A lift-off lap tray slides onto the armrests of a child's standing frame by two steel arms, each 15 mm square, which enter up to 200 mm and are fixed at any depth by hand. Each armrest offers the lower edge of an 8 mm steel plate, straight for about 150 mm back from its front tip, to weld a holder to; padding covers the plate from 3 mm above that edge. One holder bears 75 N acting 250 mm ahead of its mouth, a child's finger must not get stuck in it, and 500 are made a year.

Square tube is already the shape needed. I saw 20 × 20 × 2 mm S235 tube to 208 mm. It must be drawn tube without an inner weld bead, on which the arm would jam. Its 16 mm bore gives the tray arm 0.5 mm on each side, and the length lets the arm enter fully and keeps the tray from drooping. The bending is greatest at the plate's tip, 31 mm behind the mouth: 75 × 281 = 21.1 Nm, or about 29 MPa in this section.

One flat side lies along the plate's edge for the weld, below the padding. The tube stands about 31 mm ahead of the plate's tip, which brings the clamp within reach. There, 14 mm from the mouth, a 7 mm hole goes through the lower wall only, under a weld nut for an M5 thumb screw. It takes the 7 mm centring collar of the DIN 929 nut; the screw's own 5.5 mm clearance hole would be 1.5 mm too small for the collar, and the nut would stand off the wall.

The opening is wide enough for a small finger to come out again. Both ends are deburred before the powder coat.

CAD program (CadQuery, mm):

```python
"""Tray socket. Takes a 15 mm square arm of the lift-off tray; its ends are deburred, and too wide to hold a child's finger.

Drawn on end: the rear end stands on z = 0, the mouth is at the top, and -X is down in use.
"""

import cadquery as cq

WELD_NUT_HOLE = 7  # for the centring collar of a DIN 929 M5 nut
SOCKET = (20, 20, 2, 3)
SOCKET_V = (108, 316)
SOCKET_SCREW_V = 302


def rounded_bar(w, h, r, length):
    return cq.Workplane("XY").rect(w, h).extrude(length).edges("|Z").fillet(r)


def tube(w, h, wall, r, length):
    bore = rounded_bar(w - 2 * wall, h - 2 * wall, r - wall, length)
    return rounded_bar(w, h, r, length).cut(bore)


screw_hole = (
    cq.Workplane("YZ")
    .center(0, SOCKET_SCREW_V - SOCKET_V[0])
    .circle(WELD_NUT_HOLE / 2)
    .extrude(-SOCKET[0])
)

socket = tube(*SOCKET, SOCKET_V[1] - SOCKET_V[0]).cut(screw_hole)

result = socket
```
